An ABS air duct in an ionizing bar needs its far end closed. The same piece anchors the bar's end cap.

Measure from the duct's end face (x = 0, outwards) and the pipe's axis. The pipe is 21 mm outside, and its end is reamed to 16.5 mm, 11 mm deep. On its back sits an open trough whose rims are 18 mm above the axis. Seen from outside with the trough up, the trough's outer sides lie 6.5 mm to the right of the axis and 10.5 mm to the left. Liquid resin will be poured into it, so its end must be closed too.

The cap's two screw posts meet your part at x = 12, 7.5 mm either side of the axis and 9 mm above it. Their 2.5 mm tapping screws reach 8 mm in. The air is clean and dry, at up to 0.5 MPa. Screws must not open a leak. We build 3,000 a year, in V-0 plastic.

At 0.5 MPa the air pushes on the 16.5 mm seat with 107 N, and this piece must hold that without a seal to maintain. I mould it in ABS V0, so that it can be solvent-cemented to the ABS duct.

A hollow spigot, 10 mm long with a 2 mm wall at its root, enters the seat. Over about 9 mm of cemented length the shear is 107 / (π × 16.5 × 9) = 0.23 MPa. The tip is chamfered so that it does not scrape the cement off.

The flange is 2 mm thick and has the outline of pipe and trough, so it closes both. As a clamped disc across the spigot it sees about 3.6 MPa. The corner inside the spigot, where that stress peaks, is rounded by 1 mm.

Two bosses rise 10 mm from the flange with tapered 2 mm pilot holes. The holes stop at the flange and lie outside the air space, so no screw can pierce it.

The model, in FreeCAD:

```python
"""Blind block."""

from math import radians, tan
import FreeCAD as App
import Part
from FreeCAD import Vector

WALL = 2
DRAFT, BORE_DRAFT, PLAY, BOND = 1, 0.6, 0.3, 0.05
BLOCK_SCREWS = [(-7.5, 34.5), (7.5, 34.5)]
CAP_BOSS_D = 7.6
CAP_PILOT_D = 2
SCREW_BOSS_D = 6.4
DUCT_Z = 25.5
DUCT_D = 21
TROUGH_FRONT = 6.5
TROUGH_BACK = 10.5
TROUGH_WALL = 1.5
RIM_Z = 43.5
DUCT_TOP = DUCT_Z + DUCT_D / 2
TROUGH_WIDTH, TROUGH_Y = TROUGH_FRONT + TROUGH_BACK, (TROUGH_BACK - TROUGH_FRONT) / 2
END_SEAT_D = 16.5
BLOCK_LENGTH = 12
SPIGOT = 10
LEAD_IN = 0.8
X_AXIS = Vector(1, 0, 0)


def lean(height, angle=DRAFT):
    return height * tan(radians(angle))


def duct_outline(side=1):
    duct = Part.makeCylinder(DUCT_D / 2, WALL, Vector(0, 0, DUCT_Z), X_AXIS)
    neck = Part.makeBox(WALL, 2 * TROUGH_FRONT, RIM_Z - DUCT_Z, Vector(0, -TROUGH_FRONT, DUCT_Z))
    height = RIM_Z - DUCT_TOP + TROUGH_WALL
    trough = Part.makeBox(WALL, TROUGH_WIDTH, height, Vector(0, side * TROUGH_Y - TROUGH_WIDTH / 2, RIM_Z - height))
    return duct.multiFuse([neck, trough])


def end_block(side):
    """Closes duct and trough, and takes a cap's two screws; x = 0 at the duct's end.

    The pipe's axis lies at y = 0, z = DUCT_Z; side = -1 puts the trough's wider side toward -y.
    """
    root, high = END_SEAT_D / 2 - 0.02, BLOCK_LENGTH - WALL
    plate = duct_outline(side).multiFuse(
        [Part.makeCylinder(CAP_BOSS_D / 2, WALL, Vector(0, y, z), X_AXIS) for y, z in BLOCK_SCREWS]
    ).removeSplitter()

    tip = root - lean(SPIGOT, BORE_DRAFT)
    spigot = Part.makeCone(root, tip, SPIGOT - LEAD_IN, Vector(0, 0, DUCT_Z), -X_AXIS)
    lead_in = Part.makeCone(tip, tip - PLAY, LEAD_IN, Vector(LEAD_IN - SPIGOT, 0, DUCT_Z), -X_AXIS)
    bore = Part.makeCone(root - WALL, root - WALL + lean(SPIGOT), SPIGOT, Vector(0, 0, DUCT_Z), -X_AXIS)
    spigot = spigot.fuse(lead_in).cut(bore)

    bosses, pilots = [], []
    for y, z in BLOCK_SCREWS:
        foot = Vector(WALL, y, z)
        bosses.append(Part.makeCone(SCREW_BOSS_D / 2 + lean(high), SCREW_BOSS_D / 2, high, foot, X_AXIS))
        pilots.append(Part.makeCone(CAP_PILOT_D / 2 - lean(high, BORE_DRAFT), CAP_PILOT_D / 2, high, foot, X_AXIS))
    return plate.multiFuse([spigot] + bosses).cut(Part.makeCompound(pilots)).removeSplitter()


block = end_block(-1)
roots = [
    e for e in block.Edges
    if isinstance(e.Curve, Part.Circle) and e.isClosed() and abs(e.CenterOfMass.x) < BOND
]
result = block.makeFillet(WALL / 2, [min(roots, key=lambda e: e.Curve.Radius)])
Part.show(result)
```
